This part closes the top of a server's backup battery for good and keeps what is inside from lifting. Datum: centre of the pack's underside, x along, y across, z up, in mm.

- Outside: bands 1.5 long at both ends, 80 x 37.5 (+0/−0.3), top at z 14.4; a label and sticker, 0.2 together, lie lower between them.
- Base: rim at z 7.15. Inside it a step, floor at z 6.45, runs from x ±38.7, y ±17.35 outwards by 0.65. A ridge on its floor, 0.4 wide and 0.3 high, melts in the weld. The step is broken for 16.5 at the +x end, over a socket whose top is at z 7.0.
- Cell: x −36.5 to 13.75, top at z 12.4, under a 1.0 foam frame to be squeezed 25 to 40%. It pushes 250 N endways. A fuse covers its −x end within y ±11.2. The fuse's lead, on a film within z 4.15 to 10.15, runs on round the −y corner and along that side, out to y −17.05.
- Board: top at z 3.6, x 15.25 to 37.75, y ±16.7; edges free near x 23 and 34.5, y ±15.
- A thumb presses 100 N anywhere.
- Enclosure class V-0; one-way tools; 200,000 a year.

A moulding in PC-ABS V0 suits the volume and the flame class. Its ceiling is 1.0 mm thick over the cell, with its inside at z 13.1. That leaves 0.7 mm for the foam, a 30% squeeze.

Over the board nothing backs a thumb, so the ceiling there is 1.7 mm. As a strip 23.7 mm wide and 34.5 mm between held ends, it sees about 38 MPa at 100 N.

A 0.5 mm tongue enters the base's 0.65 mm step and is welded there ultrasonically. The spare 0.15 mm takes the melt. The tongue reaches the step's floor while the rims are still 0.1 mm apart, so the weld doesn't press on the base's thin outer wall. It is left out across the socket.

Four posts 8.6 mm long end 0.2 mm above the board. Their draft is only 0.5°, which keeps the tips 0.95 mm thick. Ribs stop the cell at both ends, clear of the fuse.

The model, in FreeCAD:

```python
"""Cover, drawn upside down: z 0 is the pack's top and z 7.15 the cover's rim. To place it, turn it 180 degrees about x and lift it by 14.4."""

import math

import FreeCAD as App
import Part
from FreeCAD import Vector

LENGTH, WIDTH, HEIGHT = 80, 37.5, 14.4  # over the lips, as welded
LIP, PROUD, LIP_R, LIP_EDGE_R = 1.5, 0.3, 0.7, 0.4
EDGE_R = 2
DRAFT, RIB_DRAFT = 1, 0.5
SEAM = 0.1  # stays between the rims, so that the weld closes on the tongue and not on the thin outer wall
FLOOR, WALL, END_WALL = 1, 1.1, 1.3
BAY_FLOOR = 1.7  # over and under the board, where no cell backs a thumb's push
CORNER_R, FLOOR_R, ROOT_R = 1, 0.8, 0.3  # inside the case
STEP_W, STEP_H, STEP_PLAY = 0.65, 0.7, 0.15  # step joint; its play takes the melt
STEP_BREAK = 16.5  # no joint across the socket
RIB, RIB_H, PLAY = 1, 1.8, 0.25  # cross rib at the cell's cap
STOP_YS, STOP_H = (12, 14.5), 2.6  # ribs at the cell's base
SEAT_XS, SEAT_H = (23, 34.5), 0.6  # ribs under the board
POST_L, POST_T, POST_Y, POST_GAP = 3.5, 1.1, 15, 0.2
SHEET_T = 0.25
CELL_L = 50
CELL_X = -36.5
BOARD_T = 1
RIM_Z = (HEIGHT - SEAM) / 2
FLOOR_Z, BAY_Z = PROUD + FLOOR, PROUD + BAY_FLOOR
BODY_W = WIDTH - 2 * PROUD
ROOM_L, ROOM_W = LENGTH - 2 * END_WALL, BODY_W - 2 * WALL
TONGUE_W = STEP_W - STEP_PLAY
CAP_X = CELL_X + CELL_L
RIB_X = CAP_X + SHEET_T + PLAY + RIB / 2
BOARD_Z = BAY_Z + SEAT_H
BOARD_TOP = BOARD_Z + BOARD_T
UP = Vector(0, 0, 1)


def inset(height, draft=DRAFT):
    """How far a drafted face leans in over a height."""
    return abs(height) * math.tan(math.radians(draft))


def rectangle(length, width, center):
    """A rectangular wire about its center."""
    x, y = length / 2, width / 2
    corners = [(-x, -y), (x, -y), (x, y), (-x, y), (-x, -y)]
    return Part.makePolygon([center + Vector(px, py, 0) for px, py in corners])


def drafted_block(length, width, height, base):
    """A block that narrows from its base; a negative height takes it down."""
    lean = 2 * inset(height)
    return Part.makeLoft(
        [
            rectangle(length, width, base),
            rectangle(length - lean, width - lean, base + Vector(0, 0, height)),
        ],
        True,
        True,
    )


def joined(arcs):
    """A closed wire of arcs with straight lines between them."""
    edges = []
    for arc, following in zip(arcs, arcs[1:] + arcs[:1]):
        start = arc.valueAt(arc.LastParameter)
        end = following.valueAt(following.FirstParameter)
        edges += [arc, Part.makeLine(start, end)]
    return Part.Wire(edges)


def room_outline(out=0, z=RIM_Z):
    """The room's rounded outline, grown outward."""
    x, y = ROOM_L / 2 - CORNER_R, ROOM_W / 2 - CORNER_R
    centers = [(x, y), (-x, y), (-x, -y), (x, -y)]
    return joined(
        [
            Part.makeCircle(CORNER_R + out, Vector(cx, cy, z), UP, 90 * i, 90 * (i + 1))
            for i, (cx, cy) in enumerate(centers)
        ]
    )


def post_outline(center, out=0):
    """A post's slot-shaped outline, grown outward."""
    r = POST_T / 2 + out
    reach = Vector((POST_L - POST_T) / 2, 0, 0)
    return joined(
        [
            Part.makeCircle(r, center + reach, UP, -90, 90),
            Part.makeCircle(r, center - reach, UP, 90, 270),
        ]
    )


def round_long_edges(body, z, radius):
    """Round the edges along x at the body's underside."""
    edges = [
        e
        for e in body.Edges
        if e.BoundBox.ZMax < z + 0.01 and e.BoundBox.YLength < 0.01
    ]
    return body.makeFillet(radius, edges)


def half_form():
    """Solid outer form of a case half: round long edges between two lips."""
    lip = drafted_block(LIP, WIDTH, -RIM_Z, Vector((LENGTH - LIP) / 2, 0, RIM_Z))
    lip = round_long_edges(lip, 0, LIP_R)
    end = max(lip.Faces, key=lambda f: f.CenterOfMass.x)
    lip = lip.makeFillet(
        LIP_EDGE_R, [e for e in end.Edges if e.CenterOfMass.z < RIM_Z - 0.01]
    )
    form = drafted_block(LENGTH - LIP, BODY_W, PROUD - RIM_Z, Vector(0, 0, RIM_Z))
    form = round_long_edges(form, PROUD, EDGE_R)
    other_lip = lip.mirror(Vector(0, 0, 0), Vector(1, 0, 0))
    return form.multiFuse([lip, other_lip]).removeSplitter()


def chamber(floor_z, start_x):
    """The room on one side of the cross rib."""
    room = Part.makeLoft(
        [room_outline(-inset(RIM_Z - floor_z), floor_z), room_outline()], True, True
    )
    room = room.makeFillet(
        FLOOR_R, [e for e in room.Edges if e.BoundBox.ZMax < floor_z + 0.01]
    )
    side = Part.makeBox(LENGTH, WIDTH, HEIGHT, Vector(start_x, -WIDTH / 2, 0))
    return room.common(side)


def fillet_roots(body, boxes):
    """Round the ribs' roots, from the edges where they run into the wall."""
    edges = []
    for low, high in boxes:
        box = App.BoundBox(*low, *high)
        edges += [e for e in body.Edges if all(box.isInside(v.Point) for v in e.Vertexes)]
    return body.makeFillet(ROOT_R, edges)


def hollow(form):
    """A case half, open upward, with the ribs that stop the cell at both ends."""
    half = form.cut(chamber(FLOOR_Z, RIB_X - LENGTH)).cut(chamber(BAY_Z, RIB_X))
    half = half.removeSplitter()
    rib = drafted_block(RIB, ROOM_W + WALL / 2, RIB_H, Vector(RIB_X, 0, FLOOR_Z))
    half = fillet_roots(
        half.fuse(rib).removeSplitter(),
        [
            ((RIB_X - 0.6, y - 1, FLOOR_Z - 0.1), (RIB_X + 0.6, y + 1, FLOOR_Z + RIB_H + 0.1))
            for y in (-17, 17)
        ],
    )

    stop_l = CELL_X + (LENGTH - END_WALL) / 2
    stop_ys = [side * y for y in STOP_YS for side in (-1, 1)]
    stops = [
        drafted_block(stop_l, RIB, STOP_H, Vector(CELL_X - PLAY - stop_l / 2, y, FLOOR_Z))
        for y in stop_ys
    ]
    return fillet_roots(
        half.multiFuse(stops).removeSplitter(),
        [
            ((-39, y - 0.6, FLOOR_Z - 0.1), (-37.5, y + 0.6, FLOOR_Z + STOP_H + 0.1))
            for y in stop_ys
        ],
    )


def weld_band(inner, outer, height):
    """A band round the rim, measured from the wall's inside, and broken across the socket."""
    rise = Vector(0, 0, height)
    band = Part.Face(room_outline(outer)).extrude(rise)
    band = band.cut(Part.Face(room_outline(inner)).extrude(rise))
    window_l, window_w = 4 * END_WALL, STEP_BREAK + 2 * STEP_PLAY
    window = Part.makeBox(
        window_l,
        window_w,
        height,
        Vector((LENGTH - window_l) / 2, -window_w / 2, RIM_Z),
    )
    return band.cut(window)


cover = hollow(half_form())

# tongue
cover = cover.fuse(weld_band(0, TONGUE_W, SEAM + STEP_H)).removeSplitter()

# posts stop the board from lifting
post_h = HEIGHT - POST_GAP - BOARD_TOP - BAY_Z
posts = []
for x in SEAT_XS:
    for side in (-1, 1):
        base = Vector(x, side * POST_Y, BAY_Z)
        top = base + Vector(0, 0, post_h)
        posts.append(
            Part.makeLoft(
                [post_outline(base), post_outline(top, -inset(post_h, RIB_DRAFT))],
                True,
                True,
            )
        )
cover = cover.multiFuse(posts).removeSplitter()
post_roots = [
    e
    for e in cover.Edges
    if abs(e.CenterOfMass.z - BAY_Z) < 1e-3 and abs(abs(e.CenterOfMass.y) - POST_Y) < POST_T
]
cover = cover.makeFillet(ROOT_R, post_roots)

result = cover
Part.show(result)
```
